- A latch holds a cabinet door at one point, halfway up its free edge. This part spreads that pull along the edge, so that the gasket seals up to the corners.
- Datum: the latch pivot, on the door's front face; x runs toward the free edge.
- Door: 6 mm PVC, 224 mm high, centred on the pivot. Its square-cornered edge is at x 17.5.
- The fixed post beside the door starts at x 20.5.
- Behind the door, a gasket starts flush with its edge and must stay free.
- The latch base, 19 x 50 mm, sits on this part, centred on the pivot. Two M4 screws at x 0, 17.5 mm above and below, pass through base, part and door.
- The closed latch presses toward the cabinet with up to 68 N.
- Wiped with water, isopropanol or ethanol.
- 2,000 a year, two for each cabinet.

Only 3 mm separates the door's edge from the post, yet a flat strip on the door's face would add little stiffness. So I fold the strip round the edge. A flat 39 x 0.91 mm section has a second moment of 39 x 0.91³ / 12 = 2.4 mm⁴; with a 6.5 mm return it has about 60.

Stainless 304 takes alcohol without plating. The blank is laser cut and bent once, to an inside radius of one thickness. The return stands 0.91 mm off the door, so the bend clears the door's square corner, and 1.2 mm remains to the post. A 1.5 mm sheet bent the same way would use 1.5 + 1.5 = 3 mm and touch it.

The return ends 0.4 mm short of the door's back face, clear of the gasket. The folded strip reaches about 10 mm past the latch base on either side. The strip is 209 mm tall, nearly the door's height, to carry the pull toward both corners. Two 4.5 mm holes pass the latch screws.

The model, in FreeCAD:

```python
"""Stiffener. The latch pivot is at x = 210, y = 0; y runs up the door, and z points out from its front face at z = 0."""

import math

import FreeCAD as App
import Part
from FreeCAD import Vector

M4_CLEAR = 4.5
DOOR_RIGHT = 227.5
STEEL_T = 0.91
STIFFENER_W, STIFFENER_H, STIFFENER_RETURN = 39, 209, 6.5
STIFFENER_X = DOOR_RIGHT + 2 * STEEL_T
LATCH_X = 210
BASE_SCREW = 17.5
DOOR_LATCH_HOLES = [(LATCH_X, z) for z in (BASE_SCREW, -BASE_SCREW)]


def stiffener_section():
    """The section of the bent strip, with the inside radius STEEL_T."""
    t, x, y = STEEL_T, STIFFENER_X, -STIFFENER_H / 2
    r_in, r_out = t, 2 * t
    cx, cz = x - r_out, t - r_out  # centre of the bend
    c45 = math.cos(math.radians(45))

    start_top = Vector(x - STIFFENER_W, y, t)
    start_bottom = Vector(x - STIFFENER_W, y, 0)
    end_outer = Vector(x, y, t - STIFFENER_RETURN)
    end_inner = Vector(x - t, y, t - STIFFENER_RETURN)
    outer_top = Vector(cx, y, t)
    outer_side = Vector(x, y, cz)
    inner_top = Vector(cx, y, 0)
    inner_side = Vector(x - t, y, cz)
    outer_mid = Vector(cx + r_out * c45, y, cz + r_out * c45)
    inner_mid = Vector(cx + r_in * c45, y, cz + r_in * c45)

    edges = [
        Part.LineSegment(start_top, outer_top).toShape(),
        Part.Arc(outer_top, outer_mid, outer_side).toShape(),
        Part.LineSegment(outer_side, end_outer).toShape(),
        Part.LineSegment(end_outer, end_inner).toShape(),
        Part.LineSegment(end_inner, inner_side).toShape(),
        Part.Arc(inner_side, inner_mid, inner_top).toShape(),
        Part.LineSegment(inner_top, start_bottom).toShape(),
        Part.LineSegment(start_bottom, start_top).toShape(),
    ]
    return Part.Face(Part.Wire(edges))


result = stiffener_section().extrude(Vector(0, STIFFENER_H, 0))
for x, y in DOOR_LATCH_HOLES:
    result = result.cut(Part.makeCylinder(M4_CLEAR / 2, STEEL_T + 2, Vector(x, y, -1)))

Part.show(result)
```
